Below the grip of a toy ball shooter, a hook reaches forward under the child's little finger, and the toy also rests on it when laid down. Two equal pieces form the hook, one on each side, with 12.95 mm between their inner faces. Measured from the rear pin, x forward and y up, each is held by pins at x 0 and 12.7 mm, and a spacer joins the two at x 38.1, y 22.0 mm. Pins and spacer have snap legs for a 4.2 mm hole through 6.1 mm, with 5.0 × 1.0 mm seats at both faces. The whole toy weighs about 3 N. It is used indoors and handled by children, so no sharp ends. Volume: 200,000 pieces a year.

At rest the load is tiny: 3 N on a 12.7 mm lever is 38 N mm, under 1 MPa. So the holes and their walls set the section, not strength. This does not cover a fall on the hook, where 3 N from 0.85 m brings 2.6 J. Such a fall pushes the hook shut and pulls its outer edge, where sharp notches between the holes would crack first. So all notches are rounded to 0.5 mm, which leaves them 0.6 mm deep, and the inner corner is rounded to 3 mm. Drop whole toys with the first mouldings on the hook before any are sold. A single row of holes with 6.2 mm to the rim gives a strip 12.4 mm wide and 6.1 mm thick.

Two arms of three holes share a corner hole at x 25.4 mm. One arm runs back over the two pins and the other rises at 60 degrees to the spacer. The ends and the outside of the corner are rounded to 6.2 mm, so the toy rests on a smooth curve and the fingers meet no point.

It is moulded in ABS and cored from both faces to a 1.7 mm web, with 1.2 mm rims and ribs. The mould parts through the web, without slides. Straight walls in the 2.2 mm deep pockets and in the notches would drag on the mould, so these have 1 degree of draft, like the outline; it adds only 0.04 mm to each side of a rib at its foot. The short pin holes stay straight, to fit the pins. As both faces are alike, one tool makes both sides of the hook.

CAD program (CadQuery, mm):

```python
"""Hook beam. The origin is the corner hole, 25.4 mm ahead of the rear pin, at half the thickness; x points forward and y up."""

from math import atan2, cos, degrees, radians, sin, tan
import cadquery as cq

PITCH = 12.7
LAYER = PITCH / 2
GAP = 0.25  # play between two layers
THICK = LAYER - GAP
EDGE = 6.2  # from a hole to the rim
HOLE_D = 4.2
SEAT_D, SEAT_H = 5.0, 1.0  # takes a pin's bead or collar
BOSS_D = 7.1
BEAM_WALL = 1.2  # rim and ribs of a beam
WEB = 1.7
NOTCH = 0.8  # before it is rounded
NOTCH_R = 0.5  # a fall on the hook would crack a sharp notch
CORNER_R = 3.0  # inside the corner, clear of the notches beside it
DRAFT = 1.0
RAKE = 60  # at which the front arm rises, in degrees


def polar(length, angle):
    return cq.Vector(length * cos(radians(angle)), length * sin(radians(angle)), 0)


def heading(way):
    return degrees(atan2(way.y, way.x))


def narrow_outline(plane, rear, tip, half_width, corner_r):
    """The outline of both arms, bent about the origin and rounded inside the corner."""
    bisector = 90 + RAKE / 2
    inner_corner = polar(half_width / cos(radians(RAKE / 2)), bisector)
    setback = corner_r * tan(radians(RAKE / 2))
    round_start = inner_corner + polar(setback, RAKE)
    round_middle = inner_corner + polar(corner_r / cos(radians(RAKE / 2)) - corner_r, bisector)
    round_end = inner_corner + polar(setback, 180)
    front = tip + polar(half_width, RAKE - 90)
    return (
        plane.moveTo(rear.x, -half_width)
        .lineTo(0, -half_width)
        .threePointArc(polar(half_width, RAKE / 2 - 90), polar(half_width, RAKE - 90))
        .lineTo(front.x, front.y)
        .threePointArc(tip + polar(half_width, RAKE), tip + polar(half_width, RAKE + 90))
        .lineTo(round_start.x, round_start.y)
        .threePointArc(round_middle, round_end)
        .lineTo(rear.x, half_width)
        .threePointArc((rear.x - half_width, 0), (rear.x, -half_width))
        .close()
    )


def notches_along(path):
    """The place and heading of a notch between each two holes, in the rim to the right of the path."""
    return [
        ((a + b) * 0.5 + polar(EDGE, heading(b - a) - 90), heading(b - a))
        for a, b in zip(path, path[1:])
    ]


def row(count, angle=0):
    return [polar(k * PITCH, angle) for k in range(count)]


holes = row(3, angle=180)[::-1] + row(3, angle=RAKE)[1:]
notches = notches_along(holes) + notches_along(holes[::-1])
nodes = [position for position, _ in notches]

# Ribs join neighbouring holes, and run diagonally to notches
ribs = list(zip(holes, holes[1:]))
ribs += [(a, b) for a in holes for b in nodes if (a - b).Length < 0.72 * PITCH]

beam = (
    narrow_outline(cq.Workplane("XY"), holes[0], holes[-1], EDGE, CORNER_R)
    .extrude(THICK / 2, taper=DRAFT)
    .mirror("XY", union=True)
)

# notches widen from the parting, and pockets narrow toward the web
nick = (
    cq.Workplane("XY")
    .placeSketch(cq.Sketch().regularPolygon(NOTCH, 4).vertices().fillet(NOTCH_R))
    .extrude(THICK, taper=-DRAFT)
    .mirror("XY", union=True)
)
for position, angle in notches:
    beam = beam.cut(nick.rotate((0, 0, 0), (0, 0, 1), angle).translate(position))

depth = (THICK - WEB) / 2
bottom = cq.Vector(0, 0, -THICK / 2)
pockets = narrow_outline(
    cq.Workplane("XY", origin=bottom), holes[0], holes[-1], EDGE - BEAM_WALL, CORNER_R + BEAM_WALL
).extrude(depth, taper=DRAFT)
for points, radius in ((holes, BOSS_D / 2), (nodes, NOTCH + BEAM_WALL)):
    pockets = pockets.cut(
        cq.Workplane("XY", origin=bottom).pushPoints(points).circle(radius).extrude(depth, taper=-DRAFT)
    )
for a, b in ribs:
    strip = cq.Plane(origin=(a + b) * 0.5 + bottom, xDir=b - a, normal=(0, 0, 1))
    pockets = pockets.cut(
        cq.Workplane(strip).rect((b - a).Length, BEAM_WALL).extrude(depth, taper=-DRAFT)
    )
cores = [pocket for pocket in pockets.solids().vals() if cq.Workplane(obj=pocket).faces("<Z").val().Area() > 2.5]
cores = cq.Workplane(obj=cq.Compound.makeCompound(cores))
beam = beam.cut(cores).cut(cores.mirror("XY"))

# a hole through the layer, with a seat at each face
result = (
    beam.copyWorkplane(cq.Workplane("XY", origin=(0, 0, THICK / 2)))
    .pushPoints(holes)
    .cboreHole(HOLE_D, SEAT_D, SEAT_H)
    .copyWorkplane(cq.Workplane("XY", origin=bottom))
    .pushPoints(holes)
    .circle(SEAT_D / 2)
    .cutBlind(SEAT_H)
)
```
